On an aquarium riser, one tube slides in another to set the height of the water return. This part holds the setting.

Datum: the upper rim of the fixed lower tube, on the axis. That tube is 27.1 mm outside and 25.9 mm in the bore, and extends 93 mm down before anything else surrounds it. The sliding tube is 25.4 mm outside, enters from above, moves through 76 mm and turns freely. Both are rigid PVC.

The user should need 5 to 20 N to slide it, and the head, which weighs about 0.5 N, must not sink. Turning the sliding tube should pass on less than 170 N mm, since the riser's lock below lets go at that. The part must stay on the lower tube meanwhile. It works in fresh water up to 30 °C, for years. 120,000 a year.

Light, even friction calls for a soft ring that stretches, so the collar is moulded in LDPE.

Its skirt, 18 mm long and 1.3 mm thick, is 26.5 mm wide at the top and is stretched over the 27.1 mm tube until a step meets the rim. Above this, a conical lip narrows to 25.0 mm and presses on the sliding tube all round. The lip is only 0.85 mm thick and is stretched 1.6%, which keeps the force low.

I estimate 10 N to slide. Turning then takes 10 x 12.7 = 127 N mm, below the 170 at which the lock lets go. The skirt is thicker and grips over a much greater length, so it stays put.

The lip opens again at its top to lead the tube in. The core forms the bore up to the lip's tip and the cavity the rest, so there is no undercut. Creep will lower the grip; that needs a long test.

CAD program (CadQuery, mm):

```python
"""Adjusting collar. Drawn free: the lower tube stretches its skirt, and the upper tube the tip of its conical lip."""

from math import radians, tan
import cadquery as cq

DRAFT = 1
SEAT_DRAFT = 0.6
PLAY = 0.2
LEAD = 0.6
TUBE_D = 25.4
LOWER_D = 27.1
SKIRT_L, SKIRT_WALL = 18, 1.3  # the collar
SKIRT_GRIP, LIP_GRIP = 0.6, 0.4  # on the diameter: its skirt on the lower tube, its lip on the upper one
LIP_L, LIP_T = 6, 0.85


def lean(length, angle=SEAT_DRAFT):
    """What a drafted wall gains over a length."""
    return length * tan(radians(angle))


skirt_r, throat_r, lip_r = (LOWER_D - SKIRT_GRIP) / 2, TUBE_D / 2 + PLAY, (TUBE_D - LIP_GRIP) / 2
hem_r = skirt_r + lean(SKIRT_L)
points = [
    (hem_r + LEAD / 2, -SKIRT_L),
    (hem_r + SKIRT_WALL, -SKIRT_L),
    (skirt_r + SKIRT_WALL - lean(SKIRT_WALL), SKIRT_WALL),
    (throat_r + LIP_T, SKIRT_WALL),
    (lip_r + LIP_T, LIP_L + LEAD),
    (TUBE_D / 2, LIP_L + LEAD),
    (lip_r, LIP_L),
    (throat_r, SKIRT_WALL),
    (throat_r + lean(SKIRT_WALL, DRAFT), 0),
    (skirt_r, 0),
    (hem_r, 2 * LEAD - SKIRT_L),
]
section = (
    cq.Sketch()
    .polygon(points + points[:1])
    .vertices(cq.selectors.NearestToPointSelector((skirt_r + SKIRT_WALL, SKIRT_WALL, 0)))
    .fillet(LEAD)
    .reset()
)
collar = cq.Workplane("XZ").placeSketch(section).revolve(360, (0, 0, 0), (0, 1, 0))

result = collar
```
